- Closes the upper end of a robot's vertical arm, anchors its drive belt and is the stop for the lowest position.
- Datum: centre of the tube's upper end, x square to the guide rail's seat, from the rail into the tube, y along the tube's 70 mm side.
- Tube: 40 × 70 mm. Free room inside: x −8 to 16, y ±31. An M8 thread at (−15, 0) points up; two 6.6 mm holes pass through the +x wall, 10 mm below the end, at y ±12.
- Belt: two M6 tension screws, parallel to the tube, at (−41, 45.6) and (−17, 45.6). They pull downward with 500 N, and up to 565 N more at the drive's peak.
- Buffer: 36 mm across, axis at (−60, −24), met end-on from above by the descending arm; about 2.3 kN.
- Made 300 times a year.

Belt and buffer both act outside the tube, so I make one plate that reaches to each of them. A 12 mm plate of 6061 has a tail over the buffer and an ear over the tension screws.

The buffer decides the thickness. It pushes the tail up with 2.3 kN, off the tube's end, and the M8 screw holds the plate down 45 mm from the buffer's axis. There the plate is 92 mm wide, less 14 mm for two holes: 2,300 × 45 / (78 × 12² / 6) = 55 MPa. 6061-T6 yields at some 240 MPa. The belt acts only 10.6 mm outside the tube and asks for less.

One M8 screw alone would let the plate turn under these offset loads. A 20 mm spigot therefore enters the tube with 0.2 mm at each side. Two M6 screws through the tube's wall draw it against that wall, and a 0.5 mm chamfer helps it in.

Plate and spigot are milled from one block, from both sides. The spigot's two M6 threads take a third clamping, from the +x side. The outline has no undercuts.

The model, in CadQuery:

```python
"""Sub arm cap."""

import cadquery as cq


def grid(us, vs):
    return [(u, v) for u in us for v in vs]


def pair(half, middle=0):
    return [middle - half, middle + half]


def shifted(points, by):
    return [(u + by[0], v + by[1]) for u, v in points]


CLEAR = {3: 3.4, 4: 4.5, 5: 5.5, 6: 6.6, 8: 9, 10: 11, 12: 13.5, 20: 22}  # ISO 273, medium
THREAD_PITCH = {3: 0.5, 4: 0.7, 5: 0.8, 6: 1, 8: 1.25, 10: 1.5, 12: 1.75, 20: 1.5}  # ISO 261, coarse; M20 fine
PLATE = 20
GUIDE_25 = dict(w=23, h=18, seat=9, screw=6, top=33, block_w=48, block_l=82, holes=35, tap=9)
GUIDE_20 = dict(w=20, h=15.5, seat=7, screw=5, top=28, block_w=42, block_l=69, holes=32, tap=8)
STEP = 2
BELT_OUT = 19
CLAMP_T = 10
CLAMP_DRAW = grid(pair(12), [CLAMP_T + 0.6])  # the tension screws lie in the plane of the cords
KICK_FACE = 81
SLIDE_FACE = KICK_FACE - STEP + GUIDE_25["top"] + PLATE
ARM_T = 40
ARM_W = 70
ARM_WALL = 4
ARM_RAIL_WALL = 8
ARM_X = SLIDE_FACE + GUIDE_20["top"] + ARM_T / 2
ARM_RIB_X = -8
SPIGOT_H, SPIGOT_LEAD, SPIGOT_SCREWS, ARM_END_T, ARM_END_SCREW = 20, 0.5, pair(12), 12, (-15, 0)
ARM_BELT_X = SLIDE_FACE + BELT_OUT - ARM_X
ARM_DRAW = shifted(CLAMP_DRAW, (ARM_BELT_X, ARM_W / 2))


def blind_threads(body, d, plane, points, depth):
    """Tapped to depth, and drilled two pitches deeper."""
    drill = round(d - THREAD_PITCH[d] + 0.001, 1)
    tapped = plane.pushPoints(points).circle(d / 2).extrude(-depth)
    drilled = plane.pushPoints(points).circle(drill / 2).extrude(-(depth + 2 * THREAD_PITCH[d]))
    return body.cut(tapped).cut(drilled)


ARM_ROOM = (ARM_RAIL_WALL - ARM_T / 2, ARM_T / 2 - ARM_WALL)
plan = [(20, -35), (20, 38), (-8, 55), (-50, 55), (-77, -4), (-77, -40)]

cap = (
    cq.Workplane("XY")
    .polyline(plan)
    .close()
    .extrude(ARM_END_T)
    .edges("|Z").edges(">X").fillet(3)
    .edges("|Z").edges(">Y").fillet(4)
    .edges("|Z").edges("<X").fillet(10)
)
cap = cap.cut(cq.Workplane("XY").pushPoints(ARM_DRAW).circle(CLEAR[6] / 2).extrude(ARM_END_T))
cap = cap.cut(cq.Workplane("XY").pushPoints([ARM_END_SCREW]).circle(CLEAR[8] / 2).extrude(ARM_END_T))

spigot_x = (ARM_RIB_X + 0.3, ARM_ROOM[1])
spigot = (
    cq.Workplane("XY", origin=(sum(spigot_x) / 2, 0, 0))
    .rect(spigot_x[1] - spigot_x[0], 2 * (ARM_W / 2 - ARM_WALL - 0.2))
    .extrude(-SPIGOT_H)
    .edges("|Z").fillet(4)
    .faces("<Z").edges().chamfer(SPIGOT_LEAD)
)
screw_plane = cq.Workplane("YZ", origin=(ARM_ROOM[1], 0, -SPIGOT_H / 2))
spigot = blind_threads(spigot, 6, screw_plane, grid(SPIGOT_SCREWS, [0]), 18)

result = cap.union(spigot)
```
